A servo's output shaft needs its upper bearing. The shaft is glass-filled nylon, 6.0 mm across, and swings up to 95° each way at no more than 85 rpm. A linkage can press it sideways with 110 N in a stall, a third of that in use.

The seat is a twelve-sided pocket in an ABS case, 9.92 mm across the flats and 2.5 deep, entered from below; a shoulder with a 6.3 mm hole closes its upper end. A collar on the shaft, 7.1 mm across, runs against the bearing's lower face. Some owners will fit an MR106 ball bearing, 6 × 10 × 2.5, in the same seat.

There is no separate seal, and the car throws up water and grit. 200,000 a year.

The seat must also take an MR106, so the outside is 10 × 2.5. That is 0.08 tight across the flats, which holds the bush without glue.

Acetal slides well on nylon and takes up little water, so the bore keeps its size. Both ends of the bore have a 0.3 lead-in, which leaves a 1.9 mm land: 110 N over 6 × 1.9 is about 10 MPa, in a stall only.

The bore is 6.06. The 0.06 gap is filled with grease, which also keeps water out, so I don't want it wider. Pressing in closes the bore a little, so its limits run upward only.

Injection moulding through three evenly spaced pin gates keeps the bore round. They sit in the lower face, each in a dimple, and the torn stubs end 0.1 below the surface where the collar runs. Both outer edges have a 0.2 chamfer, so the bush starts easily in its seat.

The model, in CadQuery:

```python
"""Bush."""

import cadquery as cq

LEAD_IN = 0.3
GATE_D, GATE_STUB, GATE_DIMPLE_D, GATE_SINK = 0.6, 0.15, 1.3, 0.25  # a pin gate tears off below the face
GATES = 3
JOURNAL_D = 6.0
BUSH_D = 10.0
BUSH_H = 2.5
BUSH_GATE_R = (JOURNAL_D + BUSH_D) / 4
RUNNING_PLAY = 0.06  # filled with grease, which is all that seals the shaft


def plain_bore(d, length, both_ends=False):
    """A parallel bore with a lead-in at z = 0, or at both ends."""
    r, far = d / 2, [(d / 2, length - LEAD_IN), (d / 2 + LEAD_IN / 2, length)] if both_ends else [(d / 2, length)]
    return (
        cq.Workplane("XZ")
        .polyline([(0, 0), (r + LEAD_IN / 2, 0), (r, LEAD_IN), *far, (0, length)])
        .close()
        .revolve(360, (0, 0), (0, 1))
    )


def gate_dimple(d=GATE_DIMPLE_D, gate_d=GATE_D):
    """A dimple, open at z = 0, round the stub of a pin gate."""
    return (
        cq.Workplane("XZ")
        .polyline([
            (0, 0),
            (d / 2, 0),
            ((d - GATE_SINK) / 2, GATE_SINK),
            (gate_d / 2, GATE_SINK),
            (gate_d / 2, GATE_SINK - GATE_STUB),
            (0, GATE_SINK - GATE_STUB),
        ])
        .close()
        .revolve(360, (0, 0), (0, 1))
    )


dimples = cq.Workplane("XY").polarArray(BUSH_GATE_R, 0, 360, GATES).eachpoint(gate_dimple().val())

bush = (
    cq.Workplane("XY")
    .circle(BUSH_D / 2)
    .extrude(BUSH_H)
    .edges("%CIRCLE")
    .chamfer(0.2)
    .cut(plain_bore(JOURNAL_D + RUNNING_PLAY, BUSH_H, both_ends=True))
    .cut(dimples)
)

result = bush
```
